A folding phone holder on a remote needs its main body, which must click every 30° from 0 to 150° and hold 120 N mm from a 250 g phone. Datum, folded: x across, y toward the hinge, z out of the remote's face.

- Hinge pin: 2 mm, along x at y 34.2, z 14.1, between cheeks at x ±12.9. Each cheek has a V-rib pointing inward, its crest 0.3 mm wide at x ±11.95 and its flanks 40° off x, from 2.2 mm below the pin downward.
- A back plate closes the body from below, z 10.3 to 11.6. Its block, x ±8.75, fills y 27 to 38 round the pin. Two 1.4 x 5 mm screws come up through it at (±8.3,-4); their seats end at z 12.8.
- A jaw slides 34.5 mm toward -y, on rails at x ±2.5 to ±3.95, z 11.75 to 16.45. At rest its head, x ±10.8, fills y -29.5 to -27.5, and its crossbar, x ±5.5, y 23.5 to 25.3. A 4.7 mm spring between the rails pushes from y -26 against that bar.

100,000 a year.

Clicks without extra pieces mean that the body itself must spring. It is acetal, injection moulded, and ends in two legs, 2.7 mm thick, that straddle the back's block. Each has six grooves round the pin, 30° apart. Between clicks the cheeks' ribs push the legs inward by about 0.35 mm, into the 0.8 mm left beside the block.

The legs are free for only 7.5 mm up to the pin. With outer faces at x ±12.5, like the rest of the body, they would be 2.9 mm thick and pushed by 0.5 mm, a strain of 1.5 x 2.9 x 0.5 / 7.5² = 4%. ABS yields at some 2.5% and bears about 1.5% when flexed again and again, so such legs would take a set and crack. Even with faces at x ±12.2, ABS would strain by 1.5 x 2.6 x 0.25 / 7.5² = 1.7%. So the body is acetal, which bears some 3% again and again, and the legs' outer faces lie at x ±12.3 from y 24 to the end. The ribs push these legs of 2.7 mm by 0.35 mm: 1.5 x 2.7 x 0.35 / 7.5² = 2.5%. The hold is weakest at 90°, where the ribs press beyond the pin, 10.5 mm from the legs' roots. Each leg presses back there with about 3 x 2700 x 12.5 x 0.35 / 10.5³ = 31 N, and on the ribs' flanks, 3 mm from the pin, the two hold some 2 x 31 x 1.2 x 3 = 220 N mm, against the 120 needed. The legs must still be cycled. A wall ties the legs' roots together, and the notch's corners are rounded by 0.7 mm.

The rest is a channel, open below, with 1.3 mm walls. Two ribs guide the jaw's rails, and their ends at y -11 stop its crossbar after 34.5 mm. A short block seats the spring, and two bosses take the screws. The mould needs two slides, for the pin's holes and the grooves, and is cut for acetal's shrinkage of some 2%.

The model, in build123d:

```python
"""Holder arm, of acetal: its legs flex at every click."""

import math
from build123d import *

DRAFT, SHUT_OFF = 0.75, 3  # of walls; of the recess round the pin, which the mould's slides form
GAP = 0.1  # at seams, so that the screw bosses seat first
PILOT_R = 0.55
BOSS_R = 1.6
FLOOR = 1.2  # under a screw's head
PILOT_DEPTH = 4.5
PIN_PLAY = 0.2
R_WALL = 1.3
R_ROUND = R_WALL / 2
R_RIB_ROUND = 0.3
HOLDER_HALF = 12.5
HOLDER_END = -29.7
HOLDER_Z = (10.3, 17.9)
HOLDER_OPEN = 150
HOLDER_AXIS = (34.2, sum(HOLDER_Z) / 2)
HOLDER_KNUCKLE = (HOLDER_Z[1] - HOLDER_Z[0]) / 2
HOLDER_BLOCK = (8.75, 27)
HOLDER_PIN = (2, 32, 3)
LEG_X = 9.55
LEG_ROOT = HOLDER_BLOCK[1] - 0.3
LEG_FILLET = 0.7
LEG_OUT = (12.3, 24)  # x of the legs' outer faces, and the y from which they are set in, so that the cheeks' ribs strain them less
CHANNEL_END = 19
DETENT_X, DETENT_CREST, DETENT_FLANK, DETENT_STEP, DETENT_RELIEF = HOLDER_HALF - 0.55, 0.3, 40, 30, 2.2
CHANNEL = (HOLDER_Z[0] + R_WALL, HOLDER_Z[1] - R_WALL)
HOLDER_SCREWS = [(-8.3, -4), (8.3, -4)]
JAW_T, JAW_RAILS, JAW_TAIL, JAW_TRAVEL = 2, (2.5, 3.95), 23.5, 34.5
SPRING_SEAT = -26


def taper(height, angle=DRAFT):
    return abs(height) * math.tan(math.radians(angle))


def Post(radius, free, root, draft=DRAFT, mode=Mode.ADD):
    """A drafted boss or core pin along z, with this radius at its free end."""
    plane, high = Plane((0, 0, free), x_dir=(1, 0, 0), z_dir=(0, 0, root - free)), abs(root - free)
    return BasePartObject(Solid.make_cone(radius, radius + taper(high, draft), high, plane) if draft else Solid.make_cylinder(radius, high, plane), mode=mode)


def Rib(xs, ys, free, root, draft=DRAFT, mode=Mode.ADD):
    """A drafted block along z, which spans xs and ys at its free end."""
    (x0, x1), (y0, y1) = sorted(xs), sorted(ys)
    ends = [Wire.make_polygon([(x0 - e, y0 - e, z), (x1 + e, y0 - e, z), (x1 + e, y1 + e, z), (x0 - e, y1 + e, z)]) for z, e in ((free, 0), (root, taper(root - free, draft)))]
    return BasePartObject(Solid.make_loft(ends, ruled=True), mode=mode)


def detent_rib(low, high, lean):
    """A V along z, whose crest faces -x, about the hinge's axis."""
    ends = [(z, DETENT_X + (z - high) * taper(1, lean)) for z in (low, high)]
    return Solid.make_loft([Wire.make_polygon([(x + out, side * (DETENT_CREST / 2 + taper(out, DETENT_FLANK)), z) for out, side in ((0, -1), (1, -1), (1, 1), (0, 1))]) for z, x in ends], ruled=True)


def holder_bar(half, start):
    """A bar as thick as the holder, from start to the round end about the hinge."""
    y, z = HOLDER_AXIS
    with BuildPart() as bar:
        with BuildSketch(Plane.YZ):
            with Locations(((start + y) / 2, z)):
                Rectangle(y - start, 2 * HOLDER_KNUCKLE)
            with Locations(HOLDER_AXIS):
                Circle(HOLDER_KNUCKLE)
        extrude(amount=half + 1, both=True)
        Rib((0.08 - half, half - 0.08), (start + 0.08, y + 10), HOLDER_Z[1], HOLDER_Z[0], mode=Mode.INTERSECT)
    return bar.part


def hinge_core(side, start, face):
    """The pin's hole from x = start outward, and the room outside x = face."""
    with BuildPart() as core:
        with Locations(Pos(0, *HOLDER_AXIS) * Rot(0, 90 * side, 0)):
            Post((HOLDER_PIN[0] + PIN_PLAY) / 2, start, face, 0)
            Post(DETENT_RELIEF, face, 40, SHUT_OFF)
    return core.part


block = HOLDER_BLOCK[0]
head = HOLDER_END + JAW_T + 0.2
with BuildPart() as notch:
    Rib((-LEG_X, LEG_X), (LEG_ROOT, 45), HOLDER_Z[0], HOLDER_Z[1])
    fillet(notch.edges().group_by(Axis.Z)[1], LEG_FILLET)
with BuildPart() as relief:  # sets the legs' outer faces in
    Rib((LEG_OUT[0] + 0.06, HOLDER_HALF + 2), (LEG_OUT[1], 45), HOLDER_Z[0] - 1, HOLDER_Z[1] + 1)
    fillet(relief.edges().group_by(Axis.Z)[1], R_RIB_ROUND)
    mirror(about=Plane.YZ)
with BuildPart() as channel:
    Rib((R_WALL - HOLDER_HALF, HOLDER_HALF - R_WALL), (HOLDER_END - 1, CHANNEL_END), CHANNEL[1], HOLDER_Z[0])
    Rib((0.05 - LEG_X, LEG_X - 0.05), (0, LEG_ROOT - FLOOR), CHANNEL[1], HOLDER_Z[0])  # leaves a wall that ties the legs' roots together
    fillet(channel.edges().filter_by_position(Axis.Z, CHANNEL[0], CHANNEL[1]), R_ROUND)
    for side in (-1, 1):  # guide the jaw, and stop it
        Rib((side * (JAW_RAILS[1] + 0.3), side * (JAW_RAILS[1] + 1.3)), (head + 0.4, JAW_TAIL - JAW_TRAVEL - 0.05), CHANNEL[0], CHANNEL[1] + 0.3, mode=Mode.SUBTRACT)
        fillet(channel.edges(Select.NEW).sort_by(SortBy.LENGTH)[-2:], R_RIB_ROUND)
    Rib((-2.1, 2.1), (head + 0.08, SPRING_SEAT - 0.05), CHANNEL[0], CHANNEL[1] + 0.3, mode=Mode.SUBTRACT)
    with Locations(*HOLDER_SCREWS):
        Post(BOSS_R, CHANNEL[0] + FLOOR, CHANNEL[1] + 0.3, mode=Mode.SUBTRACT)
    fillet(channel.edges(Select.NEW), R_RIB_ROUND)
with BuildPart() as arm_:
    add(holder_bar(HOLDER_HALF, HOLDER_END))
    fillet([e for e in arm_.edges().group_by(Axis.Z)[-1] if abs(e.center().X) > block or e.center().Y < HOLDER_END + 1], 0.4)
    add(notch.part, mode=Mode.SUBTRACT)
    add(relief.part, mode=Mode.SUBTRACT)
    add(channel.part, mode=Mode.SUBTRACT)
    Rib((0.05 - LEG_X, LEG_X - 0.05), (CHANNEL_END - 1, LEG_ROOT + 1), CHANNEL[0] + GAP, HOLDER_Z[0], mode=Mode.SUBTRACT)
    with Locations(*HOLDER_SCREWS):
        Post(PILOT_R, CHANNEL[0] + FLOOR + PILOT_DEPTH - 0.2, CHANNEL[0], 0, mode=Mode.SUBTRACT)
    for side in (-1, 1):
        add(hinge_core(side, block, DETENT_X - 0.1), mode=Mode.SUBTRACT)
        with Locations(*[Pos(0, *HOLDER_AXIS) * Rot(angle, 0, 90 - 90 * side) for angle in range(0, HOLDER_OPEN + 1, DETENT_STEP)]):
            add(detent_rib(-HOLDER_KNUCKLE - 0.2, 0, 0), mode=Mode.SUBTRACT)

result = arm_.part
```
